A user releases and withdraws an optical plug by this part, among crowded cables. Measured back from the plug's rear face, a steel tail 0.3 mm thick is centred 0.2 mm above the plug's underside. It is 8.6 mm wide for the first 1.3 mm, then 4 mm wide to 3.5 mm, with through slots 2.4 x 0.6 mm at 0.85 and 2.5 mm. The cable's boot leaves 5 mm above the underside; it is 30 mm long, 6 mm thick and tapers to 4.6 mm. The grip has to start at least 30 mm back, and nothing may reach beyond 70 mm. Neighbouring plugs sit 14.25 mm apart. The pull is up to 30 N, at 0 to 70 °C. Production is 200,000 a year.

The tab has to bend aside when cables press on it, yet pull without stretching much, so I use a firm TPU of Shore 60 D. It is moulded over the steel tail, and the plastic that fills the two slots locks it on.

The tail lies under the boot, while the hand wants the grip above it. The strap therefore opens into an oval ring with a 20 x 10 mm hole, which at its middle clears the boot by over 2 mm a side, and is moulded in an S-bend that rises over the boot's tip. The ring is 13.2 mm across and stays inside the 14.25 mm spacing. Its two bands, 1.6 mm wide and about 1.2 mm thick, carry 30 N at 30 / 3.84 = 7.8 MPa on average. The pull also straightens the bowed bands, whose middle has a radius of 23 mm: that adds at most 0.8 / 23 = 3.5% of strain at their inner edges there, or 7 MPa at a stiffness of about 200 MPa. Such a TPU breaks at some 40 MPa, so 15 MPa in all is safe. But the bands close in as they straighten, and towards 30 N, above all in the heat, they can use up the 2 mm and rub on the boot.

The paddle is 13 mm wide and 1.2 mm thick, and runs from 36.5 to 56.5 mm back. Five raised arcs, 0.25 mm high, give the fingers hold.

CAD program (FreeCAD, mm):

```python
"""Pull tab. A limp strap; it is moulded in the S-bend in which it lies over the boot instead of flat"""

from math import cos, hypot, pi, sin
import FreeCAD as App
import Part
from FreeCAD import Vector

HEAD_L = 10
SLIDER_T = 0.3
GROOVE = 0.4
PLATE_W, WING_X = 8.6, -6.1  # x of plate and tail counts from HEAD_L ahead of the plug's rear face; the tab's own x from that rear face
TAIL_X, TAIL_W, TAIL_SLOT, TAIL_SLOTS = -13.5, 4, (2.4, 0.6), (-10.85, -12.5)
TAB_L, TAB_W, TAB_T, TAB_R, TAB_HIGH = 56.5, 13, 1.2, 2.5, 9
ROOT_L, ROOT_W, ROOT_T, STEM_L, STEM_W, NECK_X, NECK_W, PADDLE_X = 1.7, 9.6, 1.6, 5.5, 5, 30.5, 9.2, 36.5
RING_X, RING_L, RING_W, RING_BAND = 19, 20, 10, 1.6
GRIP_X, GRIP_PITCH, GRIPS, GRIP_R, GRIP_W, GRIP_H = 53, 3, 5, 10, 0.6, 0.25


def upright_edges(shape, x0, x1, y=TAB_W):
    """The edges along z that stand between x0 and x1, less than y from the axis."""
    edges = []
    for edge in shape.Edges:
        p, q = edge.Vertexes[0].Point, edge.Vertexes[-1].Point
        if hypot(q.x - p.x, q.y - p.y) < 1e-6 and x0 < p.x < x1 and abs(p.y) < y:
            edges.append(edge)
    return edges


def span(x0, x1, width, z, height, radius):
    """A rounded plate from x0 to x1, centred on y, that stands on z."""
    plate = Part.makeBox(x1 - x0, width, height, Vector(x0, -width / 2, z))
    return plate.makeFillet(radius, upright_edges(plate, x0 - 1, x1 + 1))


def tail_slot(x, z):
    """The plastic in one slot of the tail, round at both ends and long in y."""
    length, width = TAIL_SLOT
    r, y = width / 2, (length - width) / 2
    a, b = Vector(x + r, -y, z), Vector(x + r, y, z)
    c, d = Vector(x - r, y, z), Vector(x - r, -y, z)
    outline = Part.Wire(
        [
            Part.LineSegment(a, b).toShape(),
            Part.Arc(b, Vector(x, y + r, z), c).toShape(),
            Part.LineSegment(c, d).toShape(),
            Part.Arc(d, Vector(x, -y - r, z), a).toShape(),
        ]
    )
    return Part.Face(outline).extrude(Vector(0, 0, SLIDER_T))


def slider_tail():
    """The part of the slider that lies in the tab: tail and plate."""
    z = (GROOVE - SLIDER_T) / 2
    tail = span(TAIL_X, -HEAD_L, TAIL_W, z, SLIDER_T, 0.6)
    plate = span(-HEAD_L - 1.3, WING_X + 1, PLATE_W, z, SLIDER_T, 0.3)
    tail = tail.fuse(plate).removeSplitter()
    for x in TAIL_SLOTS:
        tail = tail.cut(tail_slot(x, z))  # the tab's plastic fills these
    return tail


def tab_sheet(low, high):
    """All that lies under a face of the tab: it leaves under the boot and rises over its tip."""
    start, end = -STEM_L, -NECK_X - 1
    bend = Part.BezierCurve()
    bend.setPoles([Vector(start, 0, low), Vector(start - 6, 0, low), Vector(end + 11, 0, high), Vector(end, 0, high)])
    corners = [
        Vector(end, 0, high),
        Vector(-TAB_L - 15, 0, high),
        Vector(-TAB_L - 15, 0, -10),
        Vector(5, 0, -10),
        Vector(5, 0, low),
        Vector(start, 0, low),
    ]
    lines = [Part.LineSegment(p, q).toShape() for p, q in zip(corners, corners[1:])]
    profile = Part.Face(Part.Wire([bend.toShape(), *lines]))
    half = profile.extrude(Vector(0, -TAB_W, 0))
    return half.fuse(profile.extrude(Vector(0, TAB_W, 0))).removeSplitter()


def ring_blend(a, b, width, radius):
    """The fillet between the ellipse a, b and a strip along x: the ellipse's angle there, and the x at which the strip's edge begins."""
    t0, t1 = 0, pi / 2
    for _ in range(60):
        t = (t0 + t1) / 2
        normal = hypot(b * cos(t), a * sin(t))
        if b * sin(t) + radius * a * sin(t) / normal < width / 2 + radius:
            t0 = t
        else:
            t1 = t
    return t, a * cos(t) + radius * b * cos(t) / normal


def blend_arc(strip, ring, radius):
    """The arc from the edge of a strip along x to the ring."""
    centre = strip + Vector(0, radius, 0)
    middle = (strip - centre) + (ring - centre)
    middle.normalize()
    return Part.Arc(strip, centre + middle * radius, ring).toShape()


def tab_plan():
    """The tab's outline from above, on one side of its axis, without the root."""
    a, b = RING_L / 2 + 2 * RING_BAND, RING_W / 2 + RING_BAND
    stem_t, stem_x = ring_blend(a, b, STEM_W, 4)
    neck_t, neck_x = ring_blend(a, b, NECK_W, 4)
    stem = Vector(-RING_X + stem_x, STEM_W / 2, 0)
    stem_ring = Vector(-RING_X + a * cos(stem_t), b * sin(stem_t), 0)
    neck_ring = Vector(-RING_X - a * cos(neck_t), b * sin(neck_t), 0)
    neck = Vector(-RING_X - neck_x, NECK_W / 2, 0)
    paddle = [
        neck,
        Vector(-NECK_X - 1, NECK_W / 2, 0),
        Vector(-PADDLE_X, TAB_W / 2, 0),
        Vector(-TAB_L, TAB_W / 2, 0),
        Vector(-TAB_L, 0, 0),
        Vector(-1, 0, 0),
        Vector(-1, STEM_W / 2, 0),
        stem,
    ]
    ellipse = Part.Ellipse(Vector(-RING_X, 0, 0), a, b)
    return Part.Wire(
        [
            blend_arc(stem, stem_ring, 4),
            Part.ArcOfEllipse(ellipse, stem_t, pi - neck_t).toShape(),
            blend_arc(neck, neck_ring, 4),
            *[Part.LineSegment(p, q).toShape() for p, q in zip(paddle, paddle[1:])],
        ]
    )


low = (GROOVE - ROOT_T) / 2

half = Part.Face(tab_plan()).extrude(Vector(0, 0, TAB_HIGH + 4)).translated(Vector(0, 0, -1))
tab = half.fuse(half.mirror(Vector(0, 0, 0), Vector(0, 1, 0))).removeSplitter()
tab = tab.makeFillet(4, upright_edges(tab, -PADDLE_X - 1, -NECK_X - 0.5))
tab = tab.makeFillet(TAB_R, upright_edges(tab, -TAB_L - 0.1, -TAB_L + 0.1))
tab = tab.fuse(span(-ROOT_L, 0, ROOT_W, -1, TAB_HIGH + 4, 0.3)).removeSplitter()
tab = tab.makeFillet(0.8, upright_edges(tab, -ROOT_L - 0.1, -ROOT_L + 0.1, STEM_W / 2 + 0.1))
ring = Part.Ellipse(Vector(-RING_X, 0, -1), RING_L / 2, RING_W / 2).toShape()
ring = Part.Face(Part.Wire([ring])).extrude(Vector(0, 0, TAB_HIGH + 4))
tab = (
    tab.cut(ring)
    .common(tab_sheet(low + ROOT_T, TAB_HIGH + TAB_T / 2))
    .cut(tab_sheet(low, TAB_HIGH - TAB_T / 2))
)

# grip arcs
arc = (
    Part.makeCylinder(GRIP_R, GRIP_H)
    .cut(Part.makeCylinder(GRIP_R - GRIP_W, GRIP_H))
    .common(Part.makeBox(GRIP_R + 1, TAB_W - 0.6, 4 * GRIP_H, Vector(-(GRIP_R + 1), -(TAB_W - 0.6) / 2, -2 * GRIP_H)))
)
for k in range(GRIPS):
    tab = tab.fuse(arc.translated(Vector(GRIP_R - GRIP_X + k * GRIP_PITCH, 0, TAB_HIGH + TAB_T / 2)))

# for the slider's tail
tab = tab.cut(slider_tail().translated(Vector(HEAD_L, 0, 0)))

result = tab
Part.show(result)
```
